- Job: close the top and upper rear of a mains-powered bench supply, and shed spilled buffer outside it.
- Millimetres: x from mid-width, y forward from the rear wall's outside, z above the bench.
- Rear wall, top at z 85: M3.5 screw at x -1, z 74.5.
- Sloping control panel: its face rises rearward at 28° from y 180, z 33.15, for 110 along the slope. M3 screws at x ±75, 103 up it.
- Transformer hood through the wall: 71 × 56, centred at x 72.5, z 49.2. Washers of 8.3 diameter at x 32.8 and 112.2, z 80.9. Core top at z 88.9. The hood's flange lies against the wall's inside from x 25.5 to 119.5, up to z 87.4.
- End caps: hollow from x ±125.5 to ±131, with room for a sheet between z 91.6 and 93.5.
- Wiped with water or ethanol; must take an earth connection.
- Quantity: 2,000 yearly.

A single folded sheet has no seam on top for buffer to find. I use 1.2 mm DC01 steel, laser cut and powder coated, with two bends of 6.5 mm inside radius. The top's underside lies at z 91.8, 2.9 mm over the core.

In front the sheet runs down over the panel and ends 96 mm up the slope, so it laps the panel by 14 mm and water runs on downhill. At the sides it reaches x ±129.5, 4 mm into the caps, and drips there.

The rear hem hangs to z 68, well below the wall's top. It is notched round the hood: two 9.6 mm slots pass the washers with 0.65 mm a side, and the tongue between them stops 1.2 mm above the hood. The hem's straight lower edges and the front edge are broken by 0.2 mm, because hands meet them.

The slots end at z 86, 1 mm above the wall's top, which alone would leave a gap 5.9 mm wide over each washer. The hood's flange stands behind it, but buffer could creep along the wall's top and into the case. So before the cover goes on, a bead of neutral-cure silicone 2 mm high and 10 mm long is laid on the wall's top over each washer, against the flange; it raises the wall to z 87 there, 1 mm above the slots' ends.

The folded sheet alone has nothing to take an earth wire, and screws don't bond reliably through powder coat. So a bought 6.3 × 0.8 mm push-on tab, 11 mm high, is welded under the top at x -72, y 44, by capacitor discharge before coating, and its blade is masked so that it stays bare.

The part in build123d (millimetres):

```python
"""Cover."""

from math import cos, radians, sin
from build123d import *

COVER_T = 1.2
HALF = 125.5
TOP = 93
DEPTH, BROW_Y, SLOPE = 180, 70, 28  # depth and slope of the front
ROUND = 6.5  # inside radius of the cover's and the panel's bends
SIDE_LAP = 4  # cover and panel reach under the caps' rims, so that a spill drips off outside the chassis
M4_CLEAR = 4.3
EDGE_BREAK = 0.2  # on the cut edges that a hand meets
COVER_SCREW = (-1, 74.5)
COVER_TAB, EARTH_TAB_H = (-72, 44), 11  # earth
TONGUE = 31.75
LEG = TONGUE / 2
BOLTS = [(sx * 2.5 * LEG, sz * 2 * LEG) for sx in (-1, 1) for sz in (-1, 1)]
CORE_X = 72.5
HEM_Z, NOTCH_W, NOTCH_TOP, TONGUE_Z = 68, 9.6, 86, 78.4
COS, SIN = cos(radians(SLOPE)), sin(radians(SLOPE))
KNEE_Z = TOP - (DEPTH - BROW_Y) * SIN / COS - COVER_T / COS
PANEL = Plane((0, DEPTH, KNEE_Z), x_dir=(-1, 0, 0), z_dir=(0, SIN, COS))
LAP_V = 96
LAP_SCREWS = [(u, 103) for u in (-75, 75)]


def slope_point(v, height=0):
    """y and z of the place v up the slope, height above the panel's face."""
    return DEPTH - v * COS + height * SIN, KNEE_Z + v * SIN + height * COS


def bent_section(outside, radius, thickness):
    """Section of a bent sheet, whose metal lies left of its outside line."""
    with BuildSketch() as section:
        with BuildLine():
            FilletPolyline(*outside, radius=radius + thickness)
            offset(amount=thickness, side=Side.LEFT)
        make_face()
    return section.sketch


left, right = CORE_X + BOLTS[0][0], CORE_X + BOLTS[-1][0]
with BuildPart() as cover:
    with BuildSketch(Plane.YZ):
        add(bent_section([slope_point(LAP_V, COVER_T), (BROW_Y, TOP), (-COVER_T, TOP), (-COVER_T, HEM_Z)], ROUND, COVER_T))
    extrude(amount=HALF + SIDE_LAP, both=True)
    with BuildSketch(Plane.XZ):  # notch round the bell and its upper screws; silicone on the wall's top seals over them
        with Locations((left, HEM_Z), (right, HEM_Z)):
            SlotOverall(2 * (NOTCH_TOP - HEM_Z), NOTCH_W, rotation=90)
        with Locations((CORE_X, HEM_Z)):
            Rectangle(right - left, 2 * (TONGUE_Z - HEM_Z))
        with Locations(COVER_SCREW):
            Circle(M4_CLEAR / 2)
    extrude(amount=2 * COVER_T, both=True, mode=Mode.SUBTRACT)
    hem = cover.edges().filter_by(Axis.X).group_by(Axis.Y)[0].filter_by_position(Axis.Z, HEM_Z - 1, TONGUE_Z + 1)
    chamfer(hem + cover.edges().group_by(Axis.Y)[-1], EDGE_BREAK)
    with BuildSketch(PANEL):  # front screws
        with Locations(LAP_SCREWS):
            Circle(M4_CLEAR / 2)
    extrude(amount=COVER_T, mode=Mode.SUBTRACT)
    with Locations((*COVER_TAB, TOP - COVER_T)):  # a bought tab, welded on, takes a 6.3 push-on receptacle
        for width, height in ((6.3, 0.8), (0.8, EARTH_TAB_H)):  # its foot and its blade
            Box(6.3, width, height, align=(Align.CENTER, Align.CENTER, Align.MAX))

result = cover.part
```
